Forklift drivers lift a 1,660 kg robot by four of these, two in line on each side of its base. Each takes a tine 100 mm wide, sliding through horizontally. It hangs on the outer face of an upright steel plate, 90 mm high and 15.88 mm thick, which overlaps it for 142 mm of its length at mid-height. An even lift puts 4.1 kN on each, and a rocking one 8.1 kN, pushing up from inside. There is room for 160 mm outwards from the plate and 120 mm of height. Expect knocks, dust and splashes. The yearly number is 1,200.

The tine pushes up beside the plate, not in line with it, so the part must resist twisting open. A closed box does that. An open bracket with the same 6.35 mm wall and 150 mm length would carry 8.1 kN on its roof alone: 8.1 kN × 57 mm / 1,008 mm³ = 460 MPa, well past the yield of S235.

I use structural tube 127 mm wide and 101.6 mm high, sawn to 150 mm. Inside it is 114.3 by 88.9 mm, which gives a 100 mm tine 14.3 mm of side play. The pocket is welded to the plate and painted with it.

At 8.1 kN the load's lever to the plate is 63.5 mm, so the welds along the plate's two long edges share a couple of about 5.7 kN. The tube needs no holes or shaped ends, only two square cuts.

CAD program (build123d, mm):

```python
"""Fork pocket."""

from math import radians, sin, tan
from build123d import *

TUBE_WALL = 6.35
TUBE_CORNER = 12
POCKET = (127, 101.6)
POCKET_LENGTH = 150
WAYS = {"+X": ((0, 1, 0), (1, 0, 0)), "-X": ((0, -1, 0), (-1, 0, 0)), "+Y": ((1, 0, 0), (0, 1, 0)),
        "-Y": ((1, 0, 0), (0, -1, 0)), "+Z": ((1, 0, 0), (0, 0, 1)), "-Z": ((1, 0, 0), (0, 0, -1))}
ORIGIN = Location()
CUT = Mode.SUBTRACT


def facing(way, x=0, y=0, z=0):
    """A work plane that looks that way."""
    return Location(Plane((x, y, z), x_dir=WAYS[way][0], z_dir=WAYS[way][1]))


def rounded_wire(corners, radii, flowing=False):
    arcs = []
    for k, (corner, r) in enumerate(zip(corners, radii)):
        a, b = (corners[k - 1] - corner).normalized(), (corners[(k + 1) % len(corners)] - corner).normalized()
        half = radians(a.get_angle(b)) / 2
        arcs.append([corner + a * (r / tan(half)), corner + (a + b).normalized() * (r / sin(half) - r), corner + b * (r / tan(half))] if r else [corner])
    edges = []
    for corner, arc, following in zip(corners, arcs, arcs[1:] + arcs[:1]):
        if len(arc) > 1:
            edges.append(Edge.make_bezier(arc[0], *(end + (corner - end) * 0.55 for end in arc[::2]), arc[2]) if flowing else Edge.make_three_point_arc(*arc))
        edges.append(Edge.make_line(arc[-1], following[0]))
    return Wire(edges)


def outline(points):
    """A sketch through (x, y) or (x, y, corner radius)."""
    return Face(rounded_wire([Vector(*p[:2]) for p in points], [p[2] if len(p) > 2 else 0 for p in points]))


def oblong(w, h, r=0, x=0, y=0):
    return outline([(x - w / 2, y - h / 2, r), (x + w / 2, y - h / 2, r), (x + w / 2, y + h / 2, r), (x - w / 2, y + h / 2, r)])


def pad(sketch, z0, z1, at=ORIGIN, draft=0, edge=0, mode=Mode.ADD):
    """Extrudes a sketch from z0 to z1, narrowing by the draft, with a radius on its far edge."""
    solid = extrude(Pos(0, 0, z0) * sketch, abs(z1 - z0), dir=(0, 0, 1 if z1 > z0 else -1), mode=Mode.PRIVATE).solid()
    if draft:
        walls = [face for face in solid.faces() if abs(face.normal_at().Z) < 0.5]
        solid = solid.draft(walls, Plane((0, 0, z0), z_dir=(0, 0, z1 - z0)), draft)
    if edge:
        solid = solid.fillet(edge, solid.edges().group_by(Axis.Z)[-1 if z1 > z0 else 0])
    add(at * solid, mode=mode)


section = POCKET
length = POCKET_LENGTH
mitred = False

w, h = section
with BuildPart() as tube:
    pad(oblong(w, h, TUBE_CORNER), -length / 2, length / 2, facing("+X"))
    pad(oblong(w - 2 * TUBE_WALL, h - 2 * TUBE_WALL, TUBE_CORNER - TUBE_WALL), -length / 2, length / 2, facing("+X"), mode=CUT)
    if mitred:
        pad(outline([(-length / 2 - w / 2, -w), (length / 2 + w / 2, -w), (0, length / 2 - w / 2)]), -h, h, mode=Mode.INTERSECT)

result = tube.part
```
